- Turns the rotation of a gripper's M8 x 1.25 steel screw into the swing of two finger cranks.
- Datum: the screw's axis is z; z 0 is the line of the crank pins with the fingers shut.
- The two crank pins are 4.95 mm thick and lie along y. As the nut travels 16 mm, their distance from the axis varies between 12 and 14.1 mm.
- The cranks' plates leave 21.4 mm between them along y.
- Two 3.95 mm steel guide rods stand parallel to the screw at (-5.5, -7) and (5.5, 7). Their heads, at z 23, must end the travel.
- The palm's face is at z -10.
- Force along the screw: 650 N in normal use, 1,200 N at most.
- Dust, with occasional grease. One gripper a year.

It slides on steel in three places, the screw, the guides and the pins, so I choose free-cutting brass.

The pins move in and out by 2.1 mm, so they need slots, not holes. Each slot is 5.1 mm high, begins 9 mm from the axis and is open outward, which lets the cranks be fitted from the side.

The block is 38 × 21 × 14 mm. Its depth of 21 mm leaves 0.2 mm to each crank plate, and its top at z 7 meets the guide heads after 16 mm. Above and below each slot 4.45 mm remains. At 600 N a pin, the lip bends with 600 × 5.1 = 3.1 N·m, or 44 MPa. The M8 thread runs through all 14 mm. It is milled, and the thread and reamed guide holes follow in a jig.

CAD program (build123d, mm):

```python
"""Grip nut."""

from build123d import *

KNUCKLE_X = 28
CRANK = 16
JAW_H = 13
FINGER_T = 4
PIN_D = 5
NUT_L = 14
NUT_W = 38
GUIDES = [(-5.5, -7), (5.5, 7)]
LEAD_D = 8
FIT = 0.05
UP = (0, 0, 1)
HANGING = (Align.CENTER, Align.CENTER, Align.MAX)
ADD, CUT = Mode.ADD, Mode.SUBTRACT


def rect(u0, u1, v0, v1):
    return [(u0, v0), (u1, v0), (u1, v1), (u0, v1)]


def spots(way, level, points):
    """Places on a face that looks along `way` and lies at `level` on that axis; points are the other two coordinates."""
    axis = [abs(v) for v in way].index(1)
    return [Location(Plane((*p[:axis], level, *p[axis:]), z_dir=way)) for p in points]


def outline(points, radius=0):
    """A polygon with rounded corners; a third number gives a corner a radius of its own."""
    if sum(a[0] * b[1] - a[1] * b[0] for a, b in zip(points, points[1:] + points[:1])) < 0:
        points = points[::-1]
    with BuildSketch() as sketch:
        Polygon(*[p[:2] for p in points], align=None)
        for p in points:
            if r := p[2] if len(p) > 2 else radius:
                fillet(sketch.vertices().sort_by_distance((*p[:2], 0))[0], r)
    return sketch.sketch


def prism(plane, points, height, radius=0, mode=ADD):
    extrude(plane * outline(points, radius), height, dir=plane.z_dir, mode=mode)


def block(xs, ys, zs, radius=0, mode=ADD):
    prism(Plane.XY.offset(zs[0]), rect(*xs, *ys), zs[1] - zs[0], radius, mode)


def square(w, h, zs, radius=0, mode=ADD):
    block((-w / 2, w / 2), (-h / 2, h / 2), zs, radius, mode)


def holes(places, d, depth, sink=0, counter=None):
    with Locations(*places):
        Cylinder(d / 2, depth, align=HANGING, mode=CUT)
        if sink:
            Cone(d / 2, sink / 2, (sink - d) / 2, align=HANGING, mode=CUT)
        if counter:
            Cylinder(counter[0] / 2, counter[1], align=HANGING, mode=CUT)


high, slot, half = JAW_H / 2 + FINGER_T, KNUCKLE_X - CRANK - PIN_D / 2 - 0.5, PIN_D / 2 + FIT
with BuildPart() as p:
    square(NUT_W, 2 * high, (-NUT_L / 2, NUT_L / 2))
    for s in (-1, 1):
        prism(Plane.XZ.offset(-high), [(s * slot, -half, 2.5), (s * NUT_W, -half), (s * NUT_W, half), (s * slot, half, 2.5)], 2 * high, mode=CUT)
    holes(spots(UP, NUT_L / 2, [(0, 0)]), LEAD_D, NUT_L)
    holes(spots(UP, NUT_L / 2, GUIDES), 4, NUT_L)

result = p.part
```
